On a child's elbow-driven artificial hand, each digit's cord ends at a small part that the fitter moves to set how far that digit closes; 1,000 are needed a year. It slides in a pocket 5.4 mm square with 1.2 mm corner radii, from resting on the floor to 6 mm above it, driven by an M2 screw on the pocket's axis that turns in place, ends 12 mm above the floor and must be reached by a 0.9 mm hex key from outside, while a keyway 3.4 mm wide, reaching 4.8 mm from the axis, runs out through the pocket's mouth. The braided cord, 0.8 mm thick for the index finger and thumb and 0.6 mm for the other three digits, comes from a cross-groove in the first 2.5 mm above the floor, pulls toward the floor with up to 80 N, and must be tied outside the pocket and pass in with the part.

The part must carry 80 N off its axis and still let a key through its middle. It is sintered in PA12, which needs no tool for so small a shape. The body is 5 mm square, with 0.2 mm of play a side, and 22 mm long, so it covers the screw's outer end at every setting. A 2.4 mm bore clears screw and key. At the inner end it widens to 3 mm for a brass M2 insert 4 mm long, as nylon threads would wear with repeated setting; the screw pushes the insert against the step.

The cord passes through a 1 mm eye in a keel 2.8 mm wide and 4 mm long. The keel starts 4.5 mm from the inner end, clear of the cross-groove, and its root sees 80/(2.8 × 4) = 7 MPa. A scoop 0.5 mm deep behind it beds the knot, so knot and keel slide in along the keyway together. The eye is drilled after printing, because powder clogs so fine a hole.

CAD program (OpenSCAD, mm):

```openscad
// Tensioner slider.

$fn = 96;

LEAD_IN = 0.3;
SLIDER_SIDE = 5;
SLIDER_LENGTH = 22;
SLIDER_CORNER_R = 1.2;
SLIDER_END_R = 0.8;
KEEL_AT = 4.5;
KEEL_LENGTH = 4;
KEEL_W = 2.8;
KEEL_DEPTH = 4.5;
KEEL_CORNER_R = 0.8;
// the cord passes through the keel, and its stopper knot lies behind it
EYE_D = 1;
EYE_DEPTH = 3.1;
KNOT_ROOM = 3.5;
KNOT_SUNK = 0.5;
ADJUSTER_D = 2;
ADJUSTER_BORE = 2.4;
INSERT_WALL = 0.5;
INSERT_LENGTH = 4;
SPRING_BACK = 0.02;  // by which nylon closes behind a drill or reamer
eps = 0.01;

module corner_post() {
    rotate_extrude()
        polygon(concat(
            [[0, 0], [SLIDER_CORNER_R - LEAD_IN, 0], [SLIDER_CORNER_R, LEAD_IN]],
            [for (i = [0 : 24])
                [SLIDER_CORNER_R - SLIDER_END_R + SLIDER_END_R * cos(i * 90 / 24),
                 SLIDER_LENGTH - SLIDER_END_R + SLIDER_END_R * sin(i * 90 / 24)]],
            [[0, SLIDER_LENGTH]]
        ));
}

module body() {
    at = SLIDER_SIDE / 2 - SLIDER_CORNER_R;
    hull()
        for (x = [-at, at], y = [-at, at])
            translate([x, y, 0])
                corner_post();
}

// the keel with the cord's eye
module keel() {
    translate([0, 0, KEEL_AT])
        linear_extrude(KEEL_LENGTH)
            difference() {
                translate([0, KEEL_DEPTH / 2])
                    offset(r = KEEL_CORNER_R)
                        square([KEEL_W - 2 * KEEL_CORNER_R, KEEL_DEPTH - 2 * KEEL_CORNER_R], center = true);
                translate([0, EYE_DEPTH])
                    circle(d = EYE_D - SPRING_BACK);
            }
}

// the bed of the cord's knot, down to the keel
module knot_bed() {
    translate([0, SLIDER_SIDE / 2 - KNOT_SUNK + KEEL_W / 2, KEEL_AT + KEEL_LENGTH - eps])
        cylinder(d = KEEL_W, h = KNOT_ROOM + eps);
}

// Along Z from its inner end. The captive screw inside it jacks it out against the cord.
module tensioner_slider() {
    difference() {
        union() {
            difference() {
                body();
                knot_bed();
            }
            keel();
        }
        // the key reaches the screw from the free end
        translate([0, 0, -eps])
            cylinder(d = ADJUSTER_BORE, h = SLIDER_LENGTH + 2 * eps);
        translate([0, 0, -eps])
            cylinder(r = ADJUSTER_D / 2 + INSERT_WALL, h = INSERT_LENGTH + eps);
    }
}

tensioner_slider();
```
